- Front support of a welded column that carries a test fixture and its clamp.
- Datum: the top face of the foot, on the column's centre plane.
- The foot is 144 mm wide. The cap's underside is 298 mm above it; the cap is 80 mm wide and 15 mm thick.
- The support's axis is 36 mm behind the cap's front edge. A 12 mm web is welded up the middle of its rear face.
- Loads: under 10 kg of clamp parts, and a gauge's sideways thrust of 40 N, 338 mm above the foot and 145 mm behind the support's axis. The clamp's own force closes within the cap.
- All neighbours are mild steel. Indoors, painted.
- Ten a year.

Stiffness matters here, because the gauge has to find the part. Square tube of 50 x 3 mm has a second moment of area of about 200,000 mm⁴. Standing alone under 40 N at 338 mm, it would bend by 40 x 338³ / (3 x 206,000 x 200,000), or about 0.0125 mm. The thrust also twists it, as it acts 145 mm behind the axis. With a torsion constant of about 3 x 47³, or 311,000 mm⁴, that adds 40 x 145² x 298 / (80,000 x 311,000), or about 0.010 mm, at the gauge's line. Together they make about 0.023 mm. The rest of the column only improves on that.

At 50 mm wide it supports most of the 80 mm cap and leaves 15 mm on each side for welding. Its flat rear face suits the web.

The piece is mild steel S235, sawn square at 298 mm. Foot and cap close both ends, so a 4 mm hole halfway up one side lets hot air escape during welding.

CAD program (CadQuery, mm):

```python
"""Column tube."""

import cadquery as cq

TUBE, TUBE_WALL, VENT = 50, 3, 4
COLUMN_H = 298


def tube(size, wall, length):
    """Square tube along z, with an outer corner radius of 1.5 walls."""
    bore = (
        cq.Workplane("XY")
        .rect(size - 2 * wall, size - 2 * wall)
        .extrude(length)
        .edges("|Z")
        .fillet(0.5 * wall)
    )
    return (
        cq.Workplane("XY")
        .rect(size, size)
        .extrude(length)
        .edges("|Z")
        .fillet(1.5 * wall)
        .cut(bore)
    )


vent = (
    cq.Workplane("YZ", origin=(TUBE / 2 + 0.5, 0, COLUMN_H / 2))
    .circle(VENT / 2)
    .extrude(-(TUBE_WALL + 1))
)

result = tube(TUBE, TUBE_WALL, COLUMN_H).cut(vent)
```
